The rotor core of a six-pole servo motor is built from two packs of thin sheets, 22 mm long each. This is the plain sheet of both packs.

- Shaft: 15 mm, with one groove 3 mm wide and 0.9 mm deep. The sheets pass 4.06 N m on to it.
- Magnets: six arcs glued round the core, inner radius 12.02 mm, with 2.5 mm between neighbours. They need locating.
- The magnets of the two packs must stand 10° apart, to cancel cogging, on the one shaft groove.
- The sheets must hold together as packs before they reach the shaft.
- The axis starts and stops constantly, so every gram far from the axis counts.
- 860,000 sheets a year.

One stamped sheet serves both packs. Its key tab stands 5° off the middle of a pole. Turn the second pack over and the offset changes sides, which gives the 10° without a second tool or a second groove in the shaft.

The material is 0.5 mm electrical steel, M400-50A. The core is 24 mm across with a 15.04 mm bore, which leaves a film for glue. The tab is 2.9 mm wide and 0.8 mm high. It sets the angle and backs up the bond.

Six ribs, 0.8 mm high and 2.3 mm wide, fill the spaces between the magnets and place them during gluing.

Six holes of 2.4 mm at radius 9.75 mm save inertia. They lie under the middle of each pole, where the flux parts to both sides and little runs through. About 1 mm of steel remains inside and outside each hole. Between them, three half-sheared pegs, 1.2 mm across, lock each sheet into the next inside the die.

The model, in build123d:

```python
"""Rotor lamination."""

import math
from build123d import *

BREAK = 0.3
CORE_SEAT_D = 15
KEY_W = 3  # groove that clocks the rotor laminations
KEY_DEPTH = 0.9
SHEET = 0.5
DIMPLE = (1.2, 0.25)  # half-sheared pegs, by which the die locks the sheets into packs
DIMPLE_PRESS = 0.02
POLES = 6
STAGGER = 10
CORE_D = 24
CORE_HOLE = 2.4  # one under each pole, where little flux runs, for less inertia
CORE_HOLE_AT = (CORE_D + CORE_SEAT_D) / 4
CORE_DIMPLES = 3  # between the holes
MAGNET_GAP = 2.5  # between neighbours
RIDGE_H = 0.8  # ribs that space the magnets
GLUE = 0.04
BOTTOM = (Align.CENTER, Align.CENTER, Align.MIN)


def polar(radius, angle):
    return radius * math.cos(math.radians(angle)), radius * math.sin(math.radians(angle))


def ring_of(diameter, first, count=4):
    return [polar(diameter / 2, first + 360 / count * k) for k in range(count)]


def rotor_sheet():
    """The tab stands half the stagger off a pole; the second stack is turned over."""
    with BuildSketch() as sheet:
        Circle(CORE_D / 2)
        with PolarLocations(CORE_D / 2, POLES, 180 / POLES + STAGGER / 2):
            RectangleRounded(2 * RIDGE_H, MAGNET_GAP - 0.2, BREAK)
        Circle((CORE_SEAT_D + GLUE) / 2, mode=Mode.SUBTRACT)
        with PolarLocations(CORE_HOLE_AT, POLES, STAGGER / 2):
            Circle(CORE_HOLE / 2, mode=Mode.SUBTRACT)
        with Locations((CORE_SEAT_D / 2, 0)):
            RectangleRounded(2 * (KEY_DEPTH - 0.1), KEY_W - 0.1, BREAK)
    return sheet.sketch


ROTOR_DIMPLES = ring_of(2 * CORE_HOLE_AT, 180 / POLES + STAGGER / 2, CORE_DIMPLES)
sheet = rotor_sheet()
dimples = ROTOR_DIMPLES
last = False

with BuildPart() as blank:
    extrude(sheet, SHEET)
    with Locations(*dimples):
        Cylinder((DIMPLE[0] - DIMPLE_PRESS) / 2, SHEET if last else DIMPLE[1], align=BOTTOM, mode=Mode.SUBTRACT)
    if not last:
        with Locations(*[(*xy, SHEET) for xy in dimples]):
            Cylinder(DIMPLE[0] / 2, DIMPLE[1], align=BOTTOM)

result = blank.part
```
